- Job: the swinging arm of a ceiling speaker's clamp; it pulls the speaker's flange against plasterboard.
- Datum: the clamp screw's axis, and the ledge on which the folded arm parks. "Front" is toward the room.
- Screw: 4.2 mm tapping thread for plastics, 1.89 mm pitch. A 5.2 mm sleeve on it starts 7 mm behind the ledge and must stop the arm 2 mm behind its parked place.
- Guide: 8.9 mm bore with a 6 mm slot facing outward.
- Ceiling hole: its edge passes 8.5 mm outboard of the screw. Folded, everything stays inside it; the speaker's can is 18 mm inboard.
- Open, the arm stands 10.5° past straight outward and must overlap the board by 10 mm.
- The board's back lies 21 to 41 mm in front of the ledge.
- Load: 200 N, at most 2.5 MPa on the board.
- Quantity: 120,000 a year.

The arm has to reach far when open and take little room when folded. It is injection moulded in PA6-GF30, which is stiff and lets the screw run in a plain pilot hole over 11 mm.

The 8.4 mm hub turns in the bore and clears the hole's edge by 4.3 mm. A 4 mm arm fits the slot and reaches 20.5 mm, so the sole overlaps the board by about 11.5 mm. The foot hangs 17 mm in front of the ledge, which lets it swing out behind a 30 mm board with 4 mm to spare.

A 5.5 mm foot alone would press with more than 4 MPa. Behind the nose I widen the sole to about 14 mm, toward the can, where there is room when folded. That gives 93 mm², so 200/93 = 2.2 MPa. A flute above the sole keeps the walls even. The hub's back is counterbored for the sleeve, with a shoulder 5 mm behind the ledge.

CAD program (CadQuery, mm):

```python
"""Dog. Built from the plane on which the arm parks, with the arm along x."""

import math
import cadquery as cq

DRAFT = 1
BLEND = 0.6  # inside corners of the mouldings
TOWER_DRAFT = 0.5
PARK_Z = 59
HUB_R, HUB_Z, HUB_TOP, ARM_T = 4.2, 53, 74, 4
DOG_L, FOOT_L, FOOT_W, FOOT_BACK, FOOT_Z, FOOT_TOP, NOSE_R = 20.5, 9, 5.5, -2.2, 42, 64, 2.5
BACK_L, BACK_IN, LEDGE_Y, LEDGE_Z = 8, 0.8, 0.2, 61.5
ARM_KNEE = (11.5, 69)
SOLE_W, SOLE_T, FLUTE_L, FLUTE_D = 11, 3.5, 3.5, 2.3  # behind the nose the sole widens, and the foot is fluted, on the side toward the can
SOLE_X, SOLE_L = 15, 6
DOG_PILOT = 3.5
DOG_THREAD = 11
STOP_D = 5.2


def slope(degrees):
    return math.tan(math.radians(degrees))


def peg(d, root, tip, draft=DRAFT):
    """A boss or core pin that narrows from its root to its tip."""
    length = abs(tip - root)
    direction = cq.Vector(0, 0, 1 if tip > root else -1)
    return cq.Solid.makeCone(d / 2, d / 2 - length * slope(draft), length, cq.Vector(0, 0, root), direction)


def foot_relief():
    """The room over the wide part of the sole, with the flute that keeps the foot's walls even."""
    height = HUB_TOP - FOOT_Z
    spread = 2 * height * slope(TOWER_DRAFT)
    floor = cq.Workplane("XY", origin=(SOLE_X, FOOT_BACK + 0.2, FOOT_Z + SOLE_T - PARK_Z))
    room = (
        floor.workplane(offset=height)
        .center(0, -SOLE_W / 2)
        .rect(SOLE_L + 2 + spread, SOLE_W + spread)
        .extrude(-height, taper=TOWER_DRAFT)
    )
    flute = (
        floor.placeSketch(cq.Sketch().rect(FLUTE_L, 2 * FLUTE_D).vertices().fillet(1))
        .extrude(height, taper=-TOWER_DRAFT)
    )
    return room.union(flute).faces("<Z").edges().fillet(BLEND)


top, sole, crown, ledge = (z - PARK_Z for z in (HUB_TOP, FOOT_Z, FOOT_TOP, LEDGE_Z))

arm = (
    cq.Workplane("XY")
    .center((DOG_L - NOSE_R) / 2, 0)
    .rect(DOG_L - NOSE_R, ARM_T)
    .extrude(top, taper=DRAFT)
)
# the arm's back slopes down to the foot
arm_back = (
    cq.Workplane("XZ")
    .polyline([
        (0, top),
        (ARM_KNEE[0], ARM_KNEE[1] - PARK_Z),
        (DOG_L - NOSE_R - 0.5, crown),
        (DOG_L, crown),
        (DOG_L, top + 1),
        (0, top + 1),
    ])
    .close()
    .extrude(ARM_T, both=True)
)

foot = cq.Sketch().rect(FOOT_L, FOOT_W).vertices(">X").fillet(NOSE_R)
foot_plane = cq.Workplane("XY", origin=(DOG_L - FOOT_L / 2, FOOT_BACK + FOOT_W / 2, 0))
foot_up = foot_plane.placeSketch(foot).extrude(crown, taper=TOWER_DRAFT)
foot_down = foot_plane.placeSketch(foot).extrude(sole, taper=TOWER_DRAFT)

wide_sole = (
    cq.Workplane("XY", origin=(SOLE_X, FOOT_BACK + NOSE_R - SOLE_W / 2, sole + SOLE_T + 1))
    .placeSketch(cq.Sketch().rect(SOLE_L, SOLE_W).vertices().fillet(1.5))
    .extrude(-(SOLE_T + 1), taper=TOWER_DRAFT)
)

# the nose's back curves in to a ledge, and steps up to the arm
back_r = (BACK_L**2 + BACK_IN**2) / (2 * BACK_IN)
half_angle = math.asin(BACK_L / back_r) / 2
nose_back = (
    cq.Workplane("YZ", origin=(SOLE_X, 0, 0))
    .moveTo(FOOT_BACK, ledge - BACK_L)
    .threePointArc(
        (FOOT_BACK + back_r * (1 - math.cos(half_angle)), ledge - BACK_L + back_r * math.sin(half_angle)),
        (FOOT_BACK + BACK_IN, ledge),
    )
    .lineTo(LEDGE_Y, ledge)
    .lineTo(LEDGE_Y + 0.2, top)
    .lineTo(FOOT_BACK - 1, top)
    .close()
    .extrude(FOOT_L)
)

result = (
    arm.cut(arm_back)
    .union(peg(2 * HUB_R, 0, top, TOWER_DRAFT))
    .union(peg(2 * HUB_R, 0, HUB_Z - PARK_Z, TOWER_DRAFT))
    .union(foot_up)
    .union(foot_down)
    .union(wide_sole)
    .cut(foot_relief())
    .cut(nose_back)
    .cut(peg(DOG_PILOT + 0.1, HUB_Z - PARK_Z, top, 0.5))
    .cut(peg(STOP_D + 0.5, top, HUB_Z - PARK_Z + DOG_THREAD, 0.5))
)
```
